Behind a robot's face, which leans back 18°, this part presses a 151 × 97 × 3.5 mm display forward with about 20 N through two 1.5 mm foam strips, and holds a camera and the main board. From the middle of the glass's front, in the face's plane, the display is centred 2.5 mm down with its back 6.3 mm deep; the camera, 8.5 mm square and 3.2 mm thick, sits 58.5 mm up with its back 7.3 mm deep; the 140 × 76 mm board has its front 15.3 mm deep and 2.2 mm screws at (±65, ±33); and the case has 2.9 mm screw bosses at (±84, ±28), 13 mm deep, facing straight back and so 18° off the face's normal. The display's ribbon needs a 24 mm passage 46 mm down, the camera's has a 7.5 mm stiff end, and the case's inner face lies 4.1 mm deep. Needed: 20,000 a year.

One ABS moulding, parted in its plate, does all three jobs. The plate is 2 mm thick with its front 7.3 mm deep, which leaves 1 mm for the 1.5 mm foam and so sets the squeeze.

A rim 1.6 mm thick, open at the corners, surrounds the display with 0.6 mm of room and stops 0.4 mm short of the case. A square pocket locates the camera, and a slot of 8.3 × 2 mm passes its ribbon's stiff end.

The case's screws are inclined to the plate. Each therefore gets a raised hat whose seat is cut at 18°, so the head lies flat, and its hole is lengthened along the tilt.

Four posts, 6 mm high, carry the board. Ribs 2.5 mm high just outside the board stiffen the plate, which has six windows.

The part in FreeCAD (millimetres):

```python
"""Display carrier."""

import math
import FreeCAD as App
import Part
from FreeCAD import Vector

WALL = 2.5  # of the case
DRAFT = 0.6  # degrees on posts, pilot holes and hats; rim, pocket and ribs have 1
FACE_TILT = 18
GLASS_T, GASKET_T = 1.1, 0.5
PANE_ROOM = 0.6  # round glass and panel, as the case shrinks in the cold
LCD_W = 151
LCD_H = 97
LCD_UP = -2.5
LEDGE = GLASS_T + GASKET_T
CARRIER_D, CARRIER_T, CARRIER_RIM = 7.3, 2, 1.6
HAT_U, HAT_V, HAT_D, HAT_T = 84, 28, 13, 2  # the carrier's four screw hats
LCD_TAIL_V = -46
EYE_V = 58.5
CAMERA_W = 8.5
CAMERA_TAIL_W, TAIL_ROOM = 7.5, 0.4  # the stiff end of a 14-way ribbon of 0.5 pitch, and its room each side in the carrier's slot
BIG = (2.9, 2.3, 3.2, 5.8)
SMALL = (2.2, 1.7, 2.4, 4.6)
MAIN_POST_H = 6
MAIN_HOLES = [(x, y) for x in (-65, 65) for y in (-33, 33)]


def tan(degrees):
    return math.tan(math.radians(degrees))


def outline(width, height, z, radius=0.0):
    """A rectangle round the z axis, with round corners if a radius is given."""
    x, y = width / 2, height / 2
    if not radius:
        return Part.makePolygon([Vector(-x, -y, z), Vector(x, -y, z), Vector(x, y, z), Vector(-x, y, z), Vector(-x, -y, z)])
    a, b = x - radius, y - radius
    k = radius * math.sqrt(0.5)
    return Part.Wire([
        Part.LineSegment(Vector(-a, -y, z), Vector(a, -y, z)).toShape(),
        Part.Arc(Vector(a, -y, z), Vector(a + k, -b - k, z), Vector(x, -b, z)).toShape(),
        Part.LineSegment(Vector(x, -b, z), Vector(x, b, z)).toShape(),
        Part.Arc(Vector(x, b, z), Vector(a + k, b + k, z), Vector(a, y, z)).toShape(),
        Part.LineSegment(Vector(a, y, z), Vector(-a, y, z)).toShape(),
        Part.Arc(Vector(-a, y, z), Vector(-a - k, b + k, z), Vector(-x, b, z)).toShape(),
        Part.LineSegment(Vector(-x, b, z), Vector(-x, -b, z)).toShape(),
        Part.Arc(Vector(-x, -b, z), Vector(-a - k, -b - k, z), Vector(-a, -y, z)).toShape(),
    ])


def block(width, height, low, high, radius):
    """A straight block with round corners."""
    return Part.Face(outline(width, height, low, radius)).extrude(Vector(0, 0, high - low))


def drafted(width, height, z, rise, draft, radius=0.0):
    """A block that has these sizes at z and narrows towards z + rise, or widens if the draft is negative."""
    inset = abs(rise) * tan(draft)
    tip = outline(width - 2 * inset, height - 2 * inset, z + rise, radius - inset if radius else 0.0)
    return Part.makeLoft([outline(width, height, z, radius), tip], True, True)


def pillar(diameter, length):
    """A drafted round: its tip on z = 0, its root below."""
    return Part.makeCone(diameter / 2 + length * tan(DRAFT), diameter / 2, length, Vector(0, 0, -length))


def pilot(screw, depth):
    """The drafted hole of a tapping screw, from z = 0 down, with a lead-in."""
    r = screw[1] / 2 + 0.04
    hole = Part.makeCone(r - depth * tan(DRAFT), r, depth - 0.3, Vector(0, 0, -depth))
    return hole.fuse(Part.makeCone(r, r + 0.3, 0.3, Vector(0, 0, -0.3)))


def rib(width, thick, length, radius):
    """A drafted rib or block that has these sizes on z = 0; its root lies below."""
    grow = 2 * length * tan(DRAFT)
    return drafted(width + grow, thick + grow, -length, length, DRAFT, radius)


def slot(width, height, low, high):
    """An opening with round ends."""
    r = min(width, height) / 2
    a = max(width, height) / 2 - r
    wire = Part.Wire([
        Part.LineSegment(Vector(-a, -r, low), Vector(a, -r, low)).toShape(),
        Part.Arc(Vector(a, -r, low), Vector(a + r, 0, low), Vector(a, r, low)).toShape(),
        Part.LineSegment(Vector(a, r, low), Vector(-a, r, low)).toShape(),
        Part.Arc(Vector(-a, r, low), Vector(-a - r, 0, low), Vector(-a, -r, low)).toShape(),
    ])
    opening = Part.Face(wire).extrude(Vector(0, 0, high - low))
    if height > width:
        opening.rotate(Vector(0, 0, 0), Vector(0, 0, 1), 90)
    return opening


def below_seat(u, v, up):
    """The room below a hat's screw seat, or below a plane so far above the seat."""
    room = Part.makeBox(40, 40, 40, Vector(-20, -20, up - 40))
    room.Placement = App.Placement(Vector(u, v, HAT_D), App.Rotation(Vector(1, 0, 0), -FACE_TILT))
    return room


HATS = [(u, v) for u in (-HAT_U, HAT_U) for v in (-HAT_V, HAT_V)]
CARRIER_BACK = CARRIER_D + CARRIER_T
CARRIER_WINDOWS = [(u, v) for u in (-42, 0, 42) for v in (-14, 14)]


def hat_slots():
    return [slot(BIG[2], BIG[2] + 1.3, -2, 4).translated(Vector(u, v, HAT_D)) for u, v in HATS]


width, height, pocket = LCD_W + 2 * (PANE_ROOM + CARRIER_RIM), LCD_H + 2 * (PANE_ROOM + CARRIER_RIM), CAMERA_W + 0.2

plate = block(width, height, CARRIER_D, CARRIER_BACK, 5).translated(Vector(0, LCD_UP, 0))
pads = [block(pocket + 2.6, pocket + 12.6, CARRIER_D, CARRIER_BACK, 1).translated(Vector(0, EYE_V - 5, 0))]
for u, v in HATS:
    pads.append(block(16.6, 15, CARRIER_D, CARRIER_BACK, 3).translated(Vector(u - math.copysign(2, u), v, 0)))
plate = plate.multiFuse(pads).removeSplitter()

openings = [block(34, 20, CARRIER_D, CARRIER_BACK, 3).translated(Vector(u, v, 0)) for u, v in CARRIER_WINDOWS]
openings.append(slot(24, 3, CARRIER_D, CARRIER_BACK).translated(Vector(0, LCD_TAIL_V, 0)))
openings.append(slot(CAMERA_TAIL_W + 2 * TAIL_ROOM, 2, CARRIER_D, CARRIER_BACK).translated(Vector(0, EYE_V - 2.5, 0)))
plate = plate.cut(openings)

# rim round the display, pocket for the camera
rise = LEDGE + WALL + 0.4 - CARRIER_D
solids = []
for side in (-1, 1):
    bar = drafted(width - 24, CARRIER_RIM, CARRIER_D, rise, 1)
    solids.append(bar.translated(Vector(0, LCD_UP + side * (height - CARRIER_RIM) / 2, 0)))
    bar = drafted(CARRIER_RIM, height - 24, CARRIER_D, rise, 1)
    solids.append(bar.translated(Vector(side * (width - CARRIER_RIM) / 2, LCD_UP, 0)))
camera = drafted(pocket + 2.6, pocket + 2.6, CARRIER_D, rise, 1, 1).cut(drafted(pocket, pocket, CARRIER_D, rise, -1))
solids.append(camera.translated(Vector(0, EYE_V, 0)))

# ribs just outside the board's outline
solids.append(drafted(151.2, 81.2, CARRIER_BACK, 2.5, 1).cut(drafted(148.8, 78.8, CARRIER_BACK, 2.5, -1)))

holes = []
for x, y in MAIN_HOLES:
    top = Vector(x, y, CARRIER_BACK + MAIN_POST_H)
    solids.append(pillar(SMALL[3], MAIN_POST_H + 0.5).translated(top))
    holes.append(pilot(SMALL, MAIN_POST_H + 1).translated(top))

for u, v in HATS:  # their tops lie square to the screws
    hat = rib(11, 13.4, 10.5, 2.5).translated(Vector(u, v, CARRIER_BACK + 10))
    solids.append(hat.common(below_seat(u, v, HAT_T)))
    hollow = rib(7.8, 10.2, 10, 1).translated(Vector(u, v, CARRIER_D + 10))
    holes.append(hollow.common(below_seat(u, v, 0)))

carrier = plate.multiFuse(solids).removeSplitter()
carrier = carrier.cut(holes).cut(hat_slots()).removeSplitter()

result = carrier
Part.show(result)
```
